Two upright bars hang a switch of up to 16 kg on a cabinet's back plate, one behind each side. Measure up and down from the switch's mid-height.

On the switch side, each bar meets two round bosses, 16.5 across, at ±70. M6 hexagon bolts, 10 across flats with heads 4 high, pass from the bar into the switch. Nobody can reach their heads once they are in, so they mustn't turn, and they mustn't touch the back plate. On the cabinet side, plates are drilled either for M8 at ±97.5 or for M6 at ±90, and the same bar has to suit both. Those bolts are tightened from the front.

Someone hauling on the operating handle can pull one fixing point away from the plate with about 600 N. Indoors; 16,000 a year.

At 16,000 a year, with hidden bolt heads to hold and two drillings to suit, a moulding does it all in one piece: PA6-GF30, injection moulded.

The bar is 16.5 wide, like the bosses, 14 thick and 223 long; a flange 3.5 thick along its back makes it 18.5 wide there. Each M6 head sits in a pocket from the back, on a seat 10 deep. That leaves 6 mm behind the head, and flanks 10.5 apart stop it turning.

At each end the bar steps down to a foot 8 thick. Holes of 9.1 at 97.5 and 7.6 at 90 run into one another as a keyhole for either bolt. The step is at 84.5, and at 81 in the middle, so 600 N on the M8 bolt bends the foot's root with up to 600 x 16.5 = 9.9 N m. The flange stiffens the foot: it is about 19 wide at this root and 21 farther out, where small ribs back it. This pull stretches the step's inside corner, and glass-filled nylon cracks from a sharp one, so the corner has a radius of 1.5. The foot stays flat for 7.4 from the middle of the M6 hole, and an M6 washer needs 6. A pull test still has to confirm the foot.

The back is cored to 3 mm walls with 1.4 mm cross ribs, so it cools evenly.

CAD program (build123d, mm):

```python
"""Mounting bar. A keyhole foot at each end, for M8 or M6 bolts into the back plate."""

import math
from build123d import *

DRAFT = 0.5
BOSS_ROOT = 0.8
DECK_TOP = 80
CORNER = 20  # height of the switch's corner flanges; each bolt passes through the middle of one
FIXING_Y = DECK_TOP - CORNER / 2
BAR_WIDE, BAR_THICK, FOOT_THICK, FOOT_TIP = 18.5, 14, 8, 111.5
FOOT_HOLES = ((97.5, 9), (90, 7.5))  # M8 at 195 centres, M6 at 180
FOOT_WIDE, FOOT_FLANGE, FOOT_RIBS, BAR_END = 21, 3.5, (88.5, 102.5), 84.5
FOOT_ROOT = 1.5  # radius inside the step, which a pull on the switch stretches
BAR_BOLT_SEAT, BAR_WALL, BAR_RIB, BAR_POCKETS, BAR_POCKET_PITCH = 10, 3, 1.4, 3, 21
CUT = Mode.SUBTRACT
UPWARD = Plane(origin=(0, 0, 0), x_dir=(0, 0, 1), z_dir=(0, 1, 0))  # sketch in z and x, grow along y


def rise(sketch, start, end, draft=0, mode=Mode.ADD, plane=Plane.XY, blend=0):
    solid = extrude(sketch, abs(end - start), dir=(0, 0, 1), mode=Mode.PRIVATE)
    if draft:
        solid = solid.solid().draft(solid.faces().filter_by(Plane.XY, reverse=True), Plane.XY, draft)
    if blend:
        solid = solid.solid().fillet(blend, solid.edges().group_by(Axis.Z)[-1])
    add(plane.offset(start).location * (solid if end > start else solid.mirror(Plane.XY)), mode=mode)


def oblong(x0, x1, y0, y1, radius=0):
    with BuildSketch() as sketch:
        with Locations(((x0 + x1) / 2, (y0 + y1) / 2)):
            Rectangle(abs(x1 - x0), abs(y1 - y0))
        if radius:
            fillet(sketch.vertices(), radius)
    return sketch.sketch


def outline(corners, radius=0):
    """A polygon; a third number on a corner is its own radius."""
    with BuildSketch() as sketch:
        with BuildLine():
            Polyline([corner[:2] for corner in corners], close=True)
        make_face()
        for x, y, *own in corners:
            if size := own[0] if own else radius:
                fillet(sketch.vertices().sort_by_distance((x, y, 0))[0], size)
    return sketch.sketch


def block(x0, x1, y0, y1, start, end, radius=0, draft=0, mode=Mode.ADD, plane=Plane.XY, blend=0):
    rise(oblong(x0, x1, y0, y1, radius), start, end, draft, mode, plane, blend)


def posts(places, diameter, start, end, draft=0, mode=Mode.ADD, plane=Plane.XY, blend=0):
    long, standing = abs(end - start), (Align.CENTER, Align.CENTER, Align.MIN)
    with BuildPart(mode=Mode.PRIVATE) as post:
        if draft:
            Cone(diameter / 2, diameter / 2 - long * math.tan(math.radians(draft)), long, align=standing)
        else:
            Cylinder(diameter / 2, long, align=standing)
        if blend:
            fillet(post.edges().sort_by(Axis.Z)[-1], blend)
    add([plane.location * Pos(x, y, start) * Rot(0 if end > start else 180, 0, 0) * post.solid() for x, y in places], mode=mode)


def holes(places, diameter, start, end, draft=0, plane=Plane.XY, blend=0):
    posts(places, diameter, start, end, draft, CUT, plane, blend)


def mirror_upper_half():
    split(bisect_by=Plane.ZX)
    mirror(about=Plane.XZ)


half, wing, bolt = BAR_WIDE / 2 - 1, FOOT_WIDE / 2, [(0, FIXING_Y)]
keyhole, shoulder = [(0, y) for y, _ in FOOT_HOLES], FOOT_TIP - 3.5
with BuildPart() as bar:
    with BuildSketch(mode=Mode.PRIVATE) as plan:
        with BuildLine():
            ThreePointArc((half, shoulder), (0, FOOT_TIP), (-half, shoulder))
            Polyline((-half, shoulder), (-half, -2), (half, -2), (half, shoulder))
        make_face()
    rise(plan.sketch, 0, BAR_THICK, DRAFT)
    with BuildSketch(mode=Mode.PRIVATE) as washer_room:
        add(oblong(-wing, wing, BAR_END, FOOT_TIP + 2))
        with Locations(keyhole[1]):
            Circle(half + 0.7)
        fillet(washer_room.vertices().sort_by_distance((*keyhole[1], 0))[:2], FOOT_ROOT)  # so that the root's radius runs on without a break
    rise(washer_room.sketch, BAR_THICK, FOOT_THICK, DRAFT, CUT, blend=FOOT_ROOT)
    flange = [(half + 1, -2), (half + 1, BAR_END - 2), (wing, FOOT_RIBS[0] + 1), (wing, shoulder - 0.5)]
    rise(outline(flange + [(-x, y) for x, y in flange[::-1]]), 0, FOOT_FLANGE, DRAFT)
    for y in FOOT_RIBS:
        gusset = [(FOOT_FLANGE - 1, wing - 0.5), (FOOT_FLANGE, wing - 0.5), (FOOT_THICK - 0.3, half - 0.3)]
        rise(outline(gusset + [(z, -x) for z, x in gusset[::-1]]), y - 0.6, y + 0.6, plane=UPWARD)
    holes([(0, FOOT_TIP - 5)], 5.5, FOOT_THICK, FOOT_THICK - 0.15)  # date insert
    # Cored from the back
    block(2.5 - half, half - 2.5, FOOT_HOLES[0][0], FOOT_TIP - 4, 0, FOOT_THICK - BAR_WALL, 2, DRAFT, CUT)
    posts(keyhole[:1], FOOT_HOLES[0][1] + 5, FOOT_THICK - BAR_WALL, 0, DRAFT)
    for deep, ring in ((FOOT_THICK - BAR_WALL, FOOT_HOLES[1][1] / 2 + 2.8), (BAR_BOLT_SEAT, half + 3.2)):  # its flanks hold the bolt's head
        with BuildSketch(mode=Mode.PRIVATE) as pocket:
            add(oblong(-5.25, 5.25, FIXING_Y - 6.2, FOOT_HOLES[1][0] - ring * 0.8))
            with Locations(keyhole[1]):
                Circle(ring, mode=CUT)
        rise(pocket.sketch, 0, deep, DRAFT, CUT)
    for k in range(BAR_POCKETS):
        block(BAR_WALL - half, half - BAR_WALL, k * BAR_POCKET_PITCH + BAR_RIB / 2, (k + 1) * BAR_POCKET_PITCH - BAR_RIB / 2, 0, BAR_THICK - BAR_WALL, 1, DRAFT, CUT, blend=BOSS_ROOT)
    for y, diameter in FOOT_HOLES:
        holes([(0, y)], diameter + 0.1, FOOT_THICK, 0, DRAFT)
    holes(bolt, 6.6, BAR_THICK, BAR_BOLT_SEAT, DRAFT)
    mirror_upper_half()

result = bar.part
```
